Design the rear half of the body of a small posable robot figure. It closes over limbs and neck already laid in the front half, and it is what a child's palm rests on, so it should feel like metal.

Measure from midway between the hips, x sideways, y back, z up; the halves meet at y = 0. The front half offers two 3.8 mm spigots, 0.8 mm high, at x = 0, z = 21.5 and 5, with pilots for 2 × 8 mm screws. Their heads are 3.8 mm across and 1.7 high, and must bear at y = 2.2.

Between the halves lie soft cups, 10.8 mm across on 8.5 mm balls: shoulders at x = ±15.2, z = 20.2, opening outward for 4.8 mm arms that tilt 30°; hips at x = ±12.5, z = 0, opening down, with crown keys 2.4 mm wide, for 4.6 mm legs that swing 36° back. A neck key, 8 × 7 × 1.6 mm, sits at z = 28.5 under a 5.6 mm stem.

Shoulders carry 25 N mm. Volume: 200,000 a year.

This half completes five sockets, so its accuracy matters more than its looks. Zinc die casting gives sockets to size without machining, at a wall of 1 mm. It draws straight backward and is left plain outside.

Blocks support each cup behind the ball's middle, by 1.5 mm at the shoulders and 2.4 at the hips. The mouths narrow to a 7.75 mm lip, which an 8.5 mm ball can't pass. A tapered notch, 5.1 mm across at its start, lets each leg swing 36° back while leaving the rest of the lip whole.

Pockets 4.05 mm across take the front's spigots with 0.25 mm of play. Behind them, 2.2 mm holes pass the screws, and 4.3 mm sinks let the heads down to y = 2.2, below the surface. Tubes about 6.3 mm across surround the sinks.

The neck's bore is 5.55 mm, 0.05 under the stem, so closing the halves pinches it.

The model, in build123d:

```python
"""Torso back. Plain, with two sunken screws"""

import math
from functools import cache
from build123d import *

RIB_DRAFT = 0.7
CORE_DRAFT = 2  # inside of castings, and the torso's outside
GAP = 0.02  # round a bare ball, and past its cup's rim
PLAY = 0.25  # across a spigot, peg or key that only locates
CRUSH = 0.05
FAR = 32  # beyond the outside of any one piece
SIDES = (1, -1)
CLEAR_D = 2.2
SINK_D = 4.3
SPIGOT_D = 3.8
TUBE_D = 6.5
SCREW_SEAT, SPIGOT_H = 2.2, 0.8  # from the parting to the head; depth to which a boss enters its tube
NECK_D = 5.6
TORSO_ROWS = [(-4.6, 7.5, 4.5), (-3, 11.3, 7), (0, 13.8, 9.3), (4, 15, 11), (9, 15.9, 12.2), (14, 16.9, 12.7),
              (19, 17.4, 12.6), (23.5, 17, 11.9), (26.8, 15.2, 10.5), (29, 11.7, 8.4), (30.1, 7.4, 6), (30.8, 3.6, 3.4)]
TORSO_FULL = (2.4, 2.4)
ZINC_WALL = 1
HIP_X, HIP_DOME_R, HIP_DOME_AT = 12.5, 7.2, (0.5, 0.7)
HIP_ARCH_W = 5.6
HIP_CHEEK_R, HIP_CHEEK_Z = 7.8, -5.2  # the socket's inner cheek, which hangs below the belly
HIP_BACK = 36  # degrees that a leg swings back
SHOULDER_X, SHOULDER_Z, COLLAR_R, COLLAR_X = 15.2, 20.2, 6.4, 18.7
OPENING_R = 4.8  # of the shoulder and hip openings
NECK_KEY, NECK_KEY_Z = (8, 7, 1.6), 28.5
TORSO_SCREWS = [(0, 21.5), (0, 5)]
BALL_D, SEAT_D, SEAT_RIM = 8.5, 10.8, 0.8  # a seat is a cup that reaches so far past its ball's middle
SEAT_KEY_W, SEAT_KEY_TIP, SEAT_KEY_L, SEAT_KEY_R, POCKET_WALL = 2.4, 1.5, 4, 6.5, 1
SHOULDER_CRADLE, HIP_CRADLE = 1.5, 2.4  # how far behind the ball's middle the castings back a seat all round
MOUTH_TILT = 31  # the mouths of shoulders and hips narrow at this angle to a zinc lip of 7.75, which keeps the balls in
ARM_D = 4.8
LEG_D = 4.6


def slope(degrees):
    return math.tan(math.radians(degrees))


def at_y(y):
    """A sketch plane with x to the right and z up; it extrudes forward."""
    return Plane.XZ.offset(-y)


def both_sides(points):
    return [*points, *((-x, z) for x, z in reversed(points) if x)]


def peg(start, end, d, draft=RIB_DRAFT):
    """A round boss or hole, d across at its start, that grows by the draft toward its end."""
    way = Vector(end) - Vector(start)
    return Solid.make_cone(d / 2, d / 2 + way.length * slope(draft), way.length, Plane(start, z_dir=way))


def pegs(places, y0, y1, d, draft=RIB_DRAFT):
    return [peg((x, y0, z), (x, y1, z), d, draft) for x, z in places]


def turned(points, plane=Plane.XY):
    """A solid of revolution about the plane's normal, from its outline (r, height)."""
    with BuildPart() as solid:
        with BuildSketch(Plane.XZ):
            with BuildLine():
                Polyline(*points, close=True)
            make_face()
        revolve(axis=Axis.Z)
    return plane * solid.part


def polar(r, degrees):
    return r * math.cos(math.radians(degrees)), r * math.sin(math.radians(degrees))


def dome(rows, plane, inset, full, draft):
    """Half of a smooth body, lofted along the plane's x through rows (x, from, to, height); it runs a little past the parting.
    full, on the side of from and of to: 2 gives elliptic sections, more gives squarer ones. inset: the same body so much further in."""
    middle, reach, sections = (rows[0][0] + rows[-1][0]) / 2, (rows[-1][0] - rows[0][0]) / 2, []
    for k, (x, low, high, top) in enumerate(rows):
        before, after = rows[max(k - 1, 0)], rows[min(k + 1, len(rows) - 1)]
        flare = math.atan2((after[2] - after[1] - before[2] + before[1]) / 2, after[0] - before[0])
        along = inset * (math.sin(flare) if 0 < k < len(rows) - 1 else math.copysign(1, middle - x))
        across, points = inset * math.cos(flare), []
        for turn in map(math.radians, range(-15, 196, 15)):
            power = full[math.cos(turn) > 0]
            r = (abs(math.cos(turn)) ** power + abs(math.sin(turn)) ** power) ** (-1 / power)
            z = (top - across) * r * math.sin(turn)
            y = ((high - low) / 2 - across - slope(draft) * z) * r * math.cos(turn)
            points.append((x + along - (x - middle) / reach * slope(draft) * z, (low + high) / 2 + y, z))
        arch = Edge.make_spline(points, parameters=list(range(len(points))))
        sections.append(plane * Wire([arch, Edge.make_line(points[-1], points[0])]))
    return Solid.make_loft(sections)


def seat_room(press=0.0):
    """Room for a seat, and beyond its rim for the bare ball."""
    r, ball, shoulder = SEAT_D / 2 - press, BALL_D / 2 + GAP, 14
    with BuildPart() as room:
        with BuildSketch(Plane.YZ):
            with BuildLine():
                CenterArc((0, 0), r, -90, 90)
                Polyline((r, 0), (r, SEAT_RIM + GAP), polar(ball, shoulder))
                CenterArc((0, 0), ball, shoulder, 90 - shoulder)
                Line((0, ball), (0, -r))
            make_face()
        revolve(axis=Axis.Z)
    return room.part


@cache
def torso_skin(inset=0.0):
    rows = [(z, -half, half, deep) for z, half, deep in TORSO_ROWS]
    return dome(rows, Plane((0, 0, 0), x_dir=(0, 0, 1), z_dir=(0, -1, 0)), inset, TORSO_FULL, CORE_DRAFT)


SHOULDERS = {s: Pos(s * SHOULDER_X, 0, SHOULDER_Z) * Rot(0, s * 90, 0) for s in SIDES}  # z runs out through the mouth
HIPS = {s: Pos(s * HIP_X, 0, 0) * Rot(0, 180, 0) for s in SIDES}
SOCKETS = [*SHOULDERS.values(), *HIPS.values()]
PELVIS_FLOOR = Plane((0, 0, TORSO_ROWS[0][0] + 0.1), z_dir=(0, slope(CORE_DRAFT), 1))


def seat_ribs(cradle, width):
    """A block that backs the cup all round near its rim and carries the lip, and a rib of the given width behind the cup's crown."""
    with BuildPart() as ribs:
        with BuildSketch(at_y(0.5)):
            with Locations((0, -SEAT_D / 2 - 0.2)):
                RectangleRounded(width, POCKET_WALL, 0.3)
            with Locations((0, -cradle)):
                RectangleRounded(SEAT_D + 2 * POCKET_WALL, SEAT_D, 0.6, align=(Align.CENTER, Align.MIN))
        extrude(amount=FAR / 2, taper=-1.5)
    return ribs.part


def seat_key(grow=0.0):
    """On a hip seat's crown; it tapers both ways, so that each casting finds it."""
    w, tip, length = (size / 2 + grow for size in (SEAT_KEY_W, SEAT_KEY_TIP, SEAT_KEY_L))
    with BuildPart() as key:
        with BuildSketch(Plane.XY.offset(-BALL_D / 2 - GAP)):
            Polygon(*both_sides([(tip, -length), (w, 0), (tip, length)]), align=None)
        extrude(amount=BALL_D / 2 - SEAT_KEY_R - 4 * grow)
    return key.part


def socket_mouth():
    """From the lip, a cone on which the stem stops; then the opening."""
    throat = ARM_D / 2 / math.cos(math.radians(MOUTH_TILT))
    return turned([(0, 0), (throat, 0), (OPENING_R, (OPENING_R - throat) / slope(MOUTH_TILT)), (OPENING_R + 0.4, SEAT_D), (0, SEAT_D)]).rotate(Axis.Z, 90)


def hip_dome(s, inset=0.0):
    return Pos(s * (HIP_X + HIP_DOME_AT[0]), 0, HIP_DOME_AT[1]) * Rot(0, 15, 90) * Solid.make_sphere(HIP_DOME_R - inset)


def hip_cheek():
    """The inner cheek of the hip socket at +x. It ends just inboard of the arch that the front half leaves for the leg."""
    with BuildPart() as cheek:
        with Locations((HIP_X, 0, 0)):
            Sphere(HIP_CHEEK_R, rotation=(0, 90, 0))
        split(bisect_by=Plane.YZ.offset(HIP_X - HIP_ARCH_W / 2 - 0.1), keep=Keep.BOTTOM)
        split(bisect_by=Plane.XZ)
        split(bisect_by=Plane.XY.offset(HIP_CHEEK_Z))
    return cheek.part


def torso_half(boss_d, *hollows):
    """What both castings share, as the front one lies."""
    with BuildPart() as room:
        add([torso_skin(ZINC_WALL), *hollows])
        add([hip_dome(s, ZINC_WALL).split(Plane((0, 0, HIP_CRADLE - 0.3), z_dir=(0, slope(CORE_DRAFT), 1))) for s in SIDES])
        add([at * seat_ribs(SHOULDER_CRADLE, SEAT_KEY_W) for at in SHOULDERS.values()], mode=Mode.SUBTRACT)
        add([at * seat_ribs(HIP_CRADLE, SEAT_KEY_W + 2 * POCKET_WALL) for at in HIPS.values()], mode=Mode.SUBTRACT)
        add(pegs(TORSO_SCREWS, SPIGOT_H, -FAR / 2, boss_d, 1.5), mode=Mode.SUBTRACT)
        with BuildSketch(at_y(1)):
            with Locations((0, NECK_KEY_Z + 1)):
                RectangleRounded(NECK_KEY[0] + 2 * POCKET_WALL, NECK_KEY[2] + 2 * POCKET_WALL + 2, 0.6)
        extrude(amount=FAR / 2, taper=-CORE_DRAFT, mode=Mode.SUBTRACT)
    lip = COLLAR_X - SHOULDER_X
    collar = [(0, -4), (COLLAR_R + 0.2, -4), (COLLAR_R, lip - 0.7), (COLLAR_R - 0.5, lip - 0.15), (OPENING_R - 1, lip + 0.15), (0, lip + 0.15)]
    with BuildPart() as half:
        add(torso_skin())
        for s in SIDES:
            add([SHOULDERS[s] * Rot(0, 0, 90) * turned(collar), hip_dome(s)])
        split(bisect_by=Plane.XZ)
        split(bisect_by=PELVIS_FLOOR)
        add([hip_cheek(), hip_cheek().mirror(Plane.YZ)])
    with BuildPart() as openings:
        add([at * seat_room() for at in SOCKETS] + [at * socket_mouth() for at in SOCKETS])
        add([at * seat_key(0.05) for at in HIPS.values()])
        with Locations((0, 0, NECK_KEY_Z)):
            Box(*(size + PLAY for size in NECK_KEY))
            Cylinder((NECK_D - CRUSH) / 2, FAR / 4, align=(Align.CENTER, Align.CENTER, Align.MIN), rotation=(0, 0, 90))
    return half.part, room.part, openings.part


def hip_notches(grow=0.0):
    """Room for the legs as they swing back, in the back casting laid like the front one."""
    return [at * Rot(HIP_BACK, 0, 0) * peg((0, 0, 0), (0, 0, SEAT_D), LEG_D + 0.5 + grow, 3) for at in HIPS.values()]


half, room, openings = torso_half(TUBE_D - 0.2)
with BuildPart() as back:
    add(half)
    add(room, mode=Mode.SUBTRACT)
    add(openings, mode=Mode.SUBTRACT)
    add(hip_notches(), mode=Mode.SUBTRACT)
    add(pegs(TORSO_SCREWS, -SPIGOT_H, 1, SPIGOT_D + PLAY, CORE_DRAFT), mode=Mode.SUBTRACT)
    add(pegs(TORSO_SCREWS, -SCREW_SEAT, -FAR, SINK_D, CORE_DRAFT) + pegs(TORSO_SCREWS, 0, -SCREW_SEAT, CLEAR_D, CORE_DRAFT), mode=Mode.SUBTRACT)
    mirror(about=Plane.XZ, mode=Mode.REPLACE)

result = back.part
```
